In a spring-thrown switch the handle's shaft does not turn the cam directly. This part sits on the shaft and carries a pin that pushes the cam after some free travel. The pin's head also swings an interlock hook.

Angles are seen from the side, about the shaft's axis, with the handle at OFF.

- The shaft has a 12.9 mm square, with corners on a 15.85 mm circle. One pair of its sides points 42° below straight forward.
- The pin is 5.85 mm in diameter. Its centre runs at 22 mm radius, and at OFF it stands 18° below straight back. It turns 100° with the shaft.
- Along the shaft there are 3.4 mm between the hook and the cam.
- A fixed sleeve leaves 30 mm of radius free.
- The handle may be pulled with 150 N at 101 mm radius, with the cam blocked.
- 5,000 operations, greased, indoors. 6,000 a year.

With 3.4 mm between its neighbours, the part can only be a flat plate. It is 3 mm S355 steel, pierced and blanked, then zinc plated.

Seen from the shaft it is a disc of 28 mm with a short arm, 15 mm wide, that carries the pin. The disc leaves 6 mm of steel outside the square's corners, twice the thickness. The arm leaves 4.5 mm round the pin's hole and ends at 22 + 7.5 = 29.5 mm, inside the 30 mm allowed. The inner corners between disc and arm are rounded to 4 mm.

A blocked cam puts 150 x 101 / 22 = 689 N on the pin. On a 6 mm hole through 3 mm of steel that is 38 MPa on average; the pin's overhang into the cam adds to it at the hole's edges.

The square hole is 13 mm and its flats are broached after blanking, so that they bear over the plate's full thickness and the handle gets little slack. The hole is turned against the arm: the pin must stand 120° from one pair of the shaft's sides, and a square repeats every 90°, so one pair of sides lies 30° off the arm.

The model, in FreeCAD:

```python
"""Kicker. Its pin turns the cam, and the pin's head the interlock hook.

Drawn about the shaft's axis with the arm along +X. Turned by KICKER_A it stands
as at OFF, with X forward and Y up. Z runs from the hook toward the cam.
"""

from math import sqrt

import FreeCAD as App
import Part
from FreeCAD import Vector

HANDLE_A = -42
PLATE_T = 3
SHAFT = 16
FLATS = 13
PIN = 6
KICKER_R = 22
KICKER_A = HANDLE_A - 120
HUB_R = SHAFT / 2 + 2 * PLATE_T
ARM_R = 15 / 2
FILLET_R = 4


def square_drive():
    shaft = Part.makeCylinder(SHAFT / 2, PLATE_T)
    flats = Part.makeBox(FLATS, FLATS, PLATE_T, Vector(-FLATS / 2, -FLATS / 2, 0))
    return shaft.common(flats)


def flipped(p):
    return Vector(p.x, -p.y, p.z)


# The fillet between hub and arm touches both
centre_y = ARM_R + FILLET_R
centre = Vector(sqrt((HUB_R + FILLET_R) ** 2 - centre_y ** 2), centre_y, 0)
to_hub = centre * (-1 / (HUB_R + FILLET_R))
to_arm = Vector(0, -1, 0)
on_hub = centre + to_hub * FILLET_R
on_arm = centre + to_arm * FILLET_R
between = centre + (to_hub + to_arm).normalize() * FILLET_R
arm_end = Vector(KICKER_R, ARM_R, 0)

outline = Part.Wire([
    Part.Arc(on_hub, Vector(-HUB_R, 0, 0), flipped(on_hub)).toShape(),
    Part.Arc(flipped(on_hub), flipped(between), flipped(on_arm)).toShape(),
    Part.LineSegment(flipped(on_arm), flipped(arm_end)).toShape(),
    Part.Arc(flipped(arm_end), Vector(KICKER_R + ARM_R, 0, 0), arm_end).toShape(),
    Part.LineSegment(arm_end, on_arm).toShape(),
    Part.Arc(on_arm, between, on_hub).toShape(),
])
kicker = Part.Face(outline).extrude(Vector(0, 0, PLATE_T))

drive = square_drive().rotated(Vector(0, 0, 0), Vector(0, 0, 1), HANDLE_A - KICKER_A)
kicker = kicker.cut(drive)
kicker = kicker.cut(Part.makeCylinder(PIN / 2, PLATE_T, Vector(KICKER_R, 0, 0)))

result = kicker
Part.show(result)
```
